In the low-voltage room of a substation, this conductor brings one phase, 577 A, from a flexible link up and over to an isolator. Take the link's M12 bolt, at the link's rear face, as the datum. Insulators with M8 threads hold the conductor from behind at 255 and 425 mm up; their faces lie 10 mm back. The isolator's palm takes an M12 bolt 420 mm up; its front face lies 228 mm forward, and it ends 440 mm up. The roof frame starts at 550 mm. Current transformers with a window 42 × 12 mm must slide on from below. The phases stand 95 mm apart, and a short circuit pushes them apart with 1.4 N/mm. Three per station make 900 a year.

The current transformers' window suggests the section: flat copper 40 × 10 mm, which carries 577 A at 1.4 A/mm². It also fills the 10 mm between link and insulators.

The bar stands straight from 20 mm below the first bolt, so the transformers slide on from the lower end. It then crosses forward with its top at 490 mm, which leaves 40 mm over the isolator's palm, and comes down in front of it. There the joint's bolt can be reached from the front. Two bends with a 12 mm inside radius do it.

Each end runs 20 mm past its bolt, for a lap of 40 × 40 mm. The M12 holes are 13.5 mm and the insulators' 9 mm.

The short-circuit force acts across the 40 mm width. Over some 370 mm of bar from the upper insulator to the isolator, it gives 1.4 × 370² / 8 = 24 N m, or 9 MPa.

The part in OpenSCAD (millimetres):

```openscad
// Incoming bar.

$fn = 96;
eps = 0.01;

CLEAR_M8 = 9;
CLEAR_M12 = 13.5;
DEPTH = 800;
T = 2;  // sheet
LV_BUSHING_Z = 1080;
// laps of 40 x 40 with one M12: hole 13.5, 20 from the end
BAR_W = 40;
BAR_T = 10;
BAR_BEND = 12;
BAR_END = 20;
STANDOFF_H = 30;
STANDOFF_Z = [1430, 1600];
STANDOFF_BAR_T = 10;
FLEX_RISE = 95;
INCOMING_Y = DEPTH - T - STANDOFF_BAR_T - STANDOFF_H - BAR_T;
ISOLATOR_Z = 1500;
ISOLATOR_PALM_Y = -40;
ISOLATOR_BOLT_Z = 95;
ISOLATOR_Y = 560;

// The outer face and the bolt height of the lap on the isolator, and the top of the bar
y = ISOLATOR_Y + ISOLATOR_PALM_Y - INCOMING_Y - BAR_T;
z = ISOLATOR_Z + ISOLATOR_BOLT_Z - LV_BUSHING_Z - FLEX_RISE;
top = z + 70;

// A rectangle between two corners, its upper corners rounded.
module arch(low, high, r) {
    hull() {
        translate(low) square([high[0] - low[0], 1]);
        for (u = [low[0] + r, high[0] - r])
            translate([u, high[1] - r]) circle(r);
    }
}

// From the lap on the flexible link, over the top to the isolator.
module section() {
    difference() {
        arch([y, -BAR_END], [BAR_T, top], BAR_BEND + BAR_T);
        arch([y + BAR_T, -BAR_END - eps], [0, top - BAR_T], BAR_BEND);
        // the leg at the isolator is the shorter one
        translate([y - eps, -BAR_END - eps])
            square([BAR_T + 2 * eps, z + eps]);
    }
}

// A hole through the bar's thickness, from the face at y = v towards the back.
module drill(v, height, d) {
    translate([0, v - eps, height])
        rotate([-90, 0, 0])
            cylinder(d = d, h = BAR_T + 2 * eps);
}

difference() {
    rotate([90, 0, 90])
        linear_extrude(BAR_W, center = true)
            section();
    drill(y, z, CLEAR_M12);
    drill(0, 0, CLEAR_M12);
    for (s = STANDOFF_Z)
        drill(0, s - LV_BUSHING_Z - FLEX_RISE, CLEAR_M8);
}
```
